A reel of solder wire turns on a fixed horizontal spindle. This part supports and centres the reel on the machine's side; a sprung brake washer does so on the other.

Requirements:

- Spindle: plain steel, 12 mm in diameter.
- Reel bores from 15 to 23 mm must centre without adapters.
- Reels differ in width, so the part is set anywhere along the spindle and then holds its place against the brake spring, about 5 N.
- The reel weighs up to 1 kg and turns slowly as wire is drawn off.
- The operator sets it with a simple hand tool.
- Yearly quantity: 300.

A cone fits every bore between its two diameters, so one piece replaces a set of adapters. It runs from 24 mm down to 14 mm and thus passes the 23 and 15 mm limits by 1 mm each. Over a length of 10 mm this is a slope of about 27 degrees to the axis, steep enough for the reel to come off without jamming.

Behind the cone is a cylinder 24 mm in diameter and 8 mm long. It gives an M4 set screw nearly 6 mm of thread, the full length of a standard 6 mm screw. One screw is enough to resist 5 N along the spindle.

The bore is 12.1 mm, so the collar slides by hand when the screw is loose. At the small end the wall is still 0.95 mm.

It is turned and bored from 6061-T6 bar, cross drilled and tapped in a jig, and anodised against wear by the reels.

The model, in build123d:

```python
"""Spool collar. It is set along the spindle so that the reel, whatever its width, lifts the brake washer off its shoulder"""

from build123d import *

SPINDLE_D = 12
REEL_CONE = (14, 24, 10)
SPOOL_COLLAR_L = 8
TURNS = {"+Z": Rot(0, 0, 0), "-Z": Rot(180, 0, 0), "-Y": Rot(90, 0, 0), "+Y": Rot(-90, 0, 0), "+X": Rot(0, 90, 0), "-X": Rot(0, -90, 0)}


def spot(way, level, point):
    """A place on the face that looks along way; point gives the other two coordinates in the order x, y, z."""
    at = list(point)
    at.insert("XYZ".index(way[1]), level)
    return Pos(*at) * TURNS[way]


def within(frames, places):
    return [frame * place for frame in frames for place in places]


COLLAR_SCREW = spot("-Y", -REEL_CONE[1] / 2, (0, SPOOL_COLLAR_L / 2))
BELOW = (Align.CENTER, Align.CENTER, Align.MAX)
CUT = Mode.SUBTRACT


def turned(profile, mode=Mode.ADD):
    """Revolves a closed profile of (diameter, z) about z."""
    with BuildSketch(Plane.XZ) as section:
        Polygon(*[(d / 2, z) for d, z in profile], align=None)
    revolve(section.sketch, Axis.Z, mode=mode)


def drill(places, d, depth, start=0):
    """Holes down from each place, beginning start below it. Through threads are drawn so, at their major diameter."""
    with Locations(*within(places, [Pos(0, 0, -start)])):
        Cylinder(d / 2, depth, align=BELOW, mode=CUT)


small, large, length = REEL_CONE
with BuildPart() as part:
    turned([(SPINDLE_D + 0.1, 0), (large, 0), (large, SPOOL_COLLAR_L), (small, SPOOL_COLLAR_L + length), (SPINDLE_D + 0.1, SPOOL_COLLAR_L + length)])
    drill([COLLAR_SCREW], 4, large / 2)

result = part.part
```
